This is the plate from which a sack gripper's working parts hang. Origin on the head's vertical axis.

From above comes a steel tube, 150 mm outside with a 5 mm wall. A 20 mm piston rod runs down the axis; its cylinder stands on the tube's upper end, held by four M8 screws on a 56.5 mm square, whose 13 mm heads lie inside the tube and are reached from below. Two rails, 30 mm wide, lie against the underside along y = ±115, with a slot for M8 along the middle. Two guide rods run at (-70, 148) and (70, -148) in ball bushes 32 mm across; their 54 mm flanges rest on top, each with four M5 screws on a 43 mm circle that reach 8 mm below the flange. Two cylinder lugs hang at (-25, 62) and (25, -62) and push with 1.2 kN along x.

Sack and mechanism weigh 90 kg; count on twice that when the robot brakes. 200 a year.

Everything here meets one flat surface, so a single laser-cut plate keeps rails and bushes square to each other. The M5 screws set the thickness: 9.53 mm holds their 8 mm of thread without nuts. Braking loads each rail with 0.9 kN, 40 mm outside the tube; that bends 260 mm of plate by about 9 MPa, so S235 is ample.

The body is 260 mm square. The guide rods lie outside it, because the bushes have to pass beside the rails, with 2 mm to spare. Two ears reach out to y = ±178 to carry them; each is 60 mm wide, 3 mm more than the bush flange on either side. The bush holes are 33 mm, so the rods, not the holes, line the bushes up: the M5 screws leave the flanges 0.25 mm of play all round, and are tightened only once the rods run freely.

A 104 mm hole lets the piston rod through, and the cylinder's screws with their key: their heads span 93 mm. Four 9 mm holes at x = ±105 take the rail screws. Tube and lugs are welded on.

The part in OpenSCAD (millimetres):

```openscad
// Head plate.

$fn = 96;

CLEARANCE = 9;  // M8
EDGE_BREAK = 0.25;
PLATE_T = 9.53;
HEAD_PLATE = 260;
PROFILE_Y = 115;
PAD_GUIDE_X = -70;
PAD_GUIDE_Y = 148;
PAD_BUSH = [32, 80, 54, 8, 43];
BUSH_THREAD = 5;
eps = 0.01;

half = HEAD_PLATE / 2;
ear = PAD_BUSH[2] / 2 + 3;
side = [
    [half, half, 8],
    [PAD_GUIDE_X + ear, half, 8],
    [PAD_GUIDE_X + ear, PAD_GUIDE_Y + ear, 15],
    [PAD_GUIDE_X - ear, PAD_GUIDE_Y + ear, 15],
    [PAD_GUIDE_X - ear, half, 8],
    [-half, half, 8]
];

function unit(v) = v / norm(v);

// A closed outline through square corners (x, y, radius), counterclockwise, drawn in by inset.
function outline(corners, inset = 0) = let (n = len(corners), steps = $fn / 4) [
    for (k = [0 : n - 1])
        let (
            p = [corners[k][0], corners[k][1]],
            before = corners[(k + n - 1) % n],
            after = corners[(k + 1) % n],
            u = unit([before[0], before[1]] - p),
            v = unit([after[0], after[1]] - p),
            turn = u[1] * v[0] - u[0] * v[1],  // 1 at an outer corner, -1 at an inner one
            centre = p + (u + v) * corners[k][2],
            r = corners[k][2] - turn * inset
        )
        for (s = [0 : steps])
            centre - r * (v * cos(90 * s / steps) + u * sin(90 * s / steps))
];

// A plate on z = 0 inside an outline, with its edges broken on both faces.
module make_plate(corners, thickness, edge) {
    layers = [[0, edge], [edge, 0], [thickness - edge, 0], [thickness, edge]];
    n = len(outline(corners));
    polyhedron(
        points = [for (l = layers) for (p = outline(corners, l[1])) [p[0], p[1], l[0]]],
        faces = [
            [for (i = [0 : n - 1]) i],
            [for (i = [n - 1 : -1 : 0]) 3 * n + i],
            for (k = [0 : 2], i = [0 : n - 1])
                let (j = (i + 1) % n)
                each [
                    [k * n + i, (k + 1) * n + i, (k + 1) * n + j],
                    [k * n + i, (k + 1) * n + j, k * n + j]
                ]
        ],
        convexity = 4
    );
}

module bore(d) {
    translate([0, 0, -eps]) cylinder(d = d, h = PLATE_T + 2 * eps);
}

difference() {
    make_plate(concat(side, [for (c = side) [-c[0], -c[1], c[2]]]), PLATE_T, EDGE_BREAK);

    bore(104, $fn = 192);

    for (turn = [0, 180])
        rotate(turn) translate([PAD_GUIDE_X, PAD_GUIDE_Y]) {
            bore(PAD_BUSH[0] + 1);
            for (a = [45 : 90 : 315])
                rotate(a) translate([PAD_BUSH[4] / 2, 0]) bore(BUSH_THREAD);
        }

    for (x = [-105, 105], y = [-PROFILE_Y, PROFILE_Y])
        translate([x, y]) bore(CLEARANCE);
}
```
